The sliding jaw of an engine-block gripper needs a top plate that hangs on four rail carriages.

Datum: the outer pair of carriages; x inward along the beam, y across.
- Carriages at x = 0 and 210, y = ±98. Each is 84 long and 70 wide, with four M8 threads, 14 deep, at ±22.5 and ±28.5 mm.
- Below, the jaw's face plate, 170 wide, is welded on at x = 146 to 161, with ribs back to x = 73 and gussets forward to x = 256.
- Above, a 110 mm wide lug for the cylinder rod is welded on at x = −40 to −20.
- Two shock absorbers at y = ±98 meet the plate's outer end at x = −55.
- Room inward to x = 370.

The robot lifts 500 kg, of which the gripper itself takes 215 kg. That leaves a block of 285 kg, and half of it hangs here, at about x = 200. The cylinder pulls with 2.7 kN, and with the block's reaction this makes a couple of 1.1 kNm. 400 a year.

Welding a jaw under one side of a plate pulls it out of flat, while four carriages on two rails need one plane. So the plate starts at 15 mm, and two tracks are milled 3 mm deep after welding. They leave 12 mm under the carriages.

The blank is S235, 345 × 286 mm with 6 mm corners, cut by laser. It runs from the absorbers at x = −55 to x = 290, past the inner carriages and the gussets. The tracks start 60 mm from the middle and run out over the side edges, so the cutter passes straight through and each carriage clears the step by 3 mm.

Two 12 mm tooling holes on the centreline locate the welded jaw for this cut. Sixteen 9 mm holes are drilled with it, true to the tracks.

The couple of 1.1 kNm over 210 mm puts 2.6 kN on each carriage. On the inner pair the half block's 1.4 kN pulls the same way, which makes about 3.3 kN each. At each carriage the load spreads into the plate through four M8 screws.

The model, in CadQuery:

```python
"""Slide plate. x is measured from the gripper's middle, so the outer carriages are at x = -935.
It lies upside down: the carriages' side is at z = 0, and z points down to the jaw."""

import cadquery as cq

CLEAR = {3: 3.4, 4: 4.5, 5: 5.5, 6: 6.6, 8: 9, 10: 11, 12: 13.5, 16: 17.5, 20: 22, 24: 26}
BEAM_LEFT = -990
BEAM_HALF = 128
TUBE_WIDE = 60
TUBE_Y = BEAM_HALF - TUBE_WIDE / 2
THIN = 12
THICK = 15
CARRIAGES = (-935, -725)
SLIDE_RIGHT = -645
SLIDE_LONG = SLIDE_RIGHT - BEAM_LEFT
SLIDE_X = (BEAM_LEFT + SLIDE_RIGHT) / 2


def grid(xs, ys):
    return [(x, y) for x in xs for y in ys]


CARRIAGE_HOLES = grid((-22.5, 22.5), (-28.5, 28.5))
SLIDE_HOLES = [(x + u, y + v) for x, y in grid(CARRIAGES, (-TUBE_Y, TUBE_Y)) for u, v in CARRIAGE_HOLES]
SLIDE_TOOLING_HOLES = grid((-915, -680), (0,))

slide_blank = (
    cq.Workplane("XY")
    .center(SLIDE_X, 0)
    .rect(SLIDE_LONG, 2 * 143)
    .extrude(THICK)
    .edges("|Z")
    .fillet(6)
    .faces(">Z")
    .workplane(origin=(0, 0, 0))
    .pushPoints(SLIDE_TOOLING_HOLES)
    .hole(12)
)

# cut after welding
carriage_tracks = (
    cq.Workplane("XY", origin=(0, 0, -1))
    .pushPoints(grid((SLIDE_X,), (-TUBE_Y - 6, TUBE_Y + 6)))
    .rect(SLIDE_LONG + 10, 88)
    .extrude(THICK - THIN + 1)
)

slide = (
    slide_blank.cut(carriage_tracks)
    .faces(">Z")
    .workplane(origin=(0, 0, 0))
    .pushPoints(SLIDE_HOLES)
    .hole(CLEAR[8])
)

result = slide
```
